- Protects a robot's cables where they pass through the steel tube in its turning base joint.
- The tube is 132 long. From its top face down it has a recess of 34 diameter, 8 deep, then a 30 bore to the lower end.
- Inside run ten cables of 5 mm and one of 3.5 mm, opened into a ring 23.2 across.
- The tube turns up to 174° each way. The cables twist in it and bend away at both ends.
- The liner must stay put in the tube, and keep cables off both steel edges.
- Dry inside; an indoor machine. 600 a year.

Cables that twist against steel wear through, so the whole bore is lined with acetal, which is smooth and needs no grease. It is turned from tube, against the tailstock because it is long and thin.

The bore is 25, which leaves 0.9 mm round the ring of cables. The body measures 29.5 and slips down the 30 bore, with a wall of 2.25. Only the head is tight: 34.08 in the 34 recess, over 8 mm. A press along the full length would be hard to push home and would close the bore.

At 136 long, the liner stands 4 mm out of the tube's lower end, so a cable that bends away there meets plastic. Both mouths flare by 1.2 mm on the radius over 2.1 mm of length.

The model, in OpenSCAD:

```openscad
// J1 tube liner. z points up, and z = 0 lies 4 below the tube's top face; the liner's head ends flush with that face, at z = 4.

$fn = 96;

LEAD_IN = 0.5;
TIGHT = 0.02;  // onto a shaft's diameter
TAPER = 1.75;  // a tip's length for each mm of its rise, 30 degrees
J1_TUBE_WIDTH = 128;
J1_TUBE_FLANGE = 4;
// acetal; it stands out below the steel
J1_LINER_BORE = 25;
J1_LINER_OD = 29.5;
J1_LINER_WIDTH = J1_TUBE_WIDTH + 4;
J1_LINER_HEAD = [34, 8];
LINER_SEAT = J1_TUBE_FLANGE - J1_LINER_HEAD[1];
FLARE = 1.2;

// The half section, with every outside corner chamfered.
module turning_profile() {
    bore = J1_LINER_BORE / 2;
    r = J1_LINER_OD / 2;
    head = (J1_LINER_HEAD[0] + 4 * TIGHT) / 2;
    start = -J1_LINER_WIDTH;
    top = J1_TUBE_FLANGE;

    polygon([
        [bore + FLARE, start],
        [r - LEAD_IN, start],
        [r, start + LEAD_IN],
        [r, LINER_SEAT],
        [head - LEAD_IN, LINER_SEAT],
        [head, LINER_SEAT + LEAD_IN],
        [head, top - LEAD_IN],
        [head - LEAD_IN, top],
        [bore + FLARE, top],
        [bore, top - TAPER * FLARE],
        [bore, start + TAPER * FLARE]
    ]);
}

rotate_extrude() turning_profile();
```
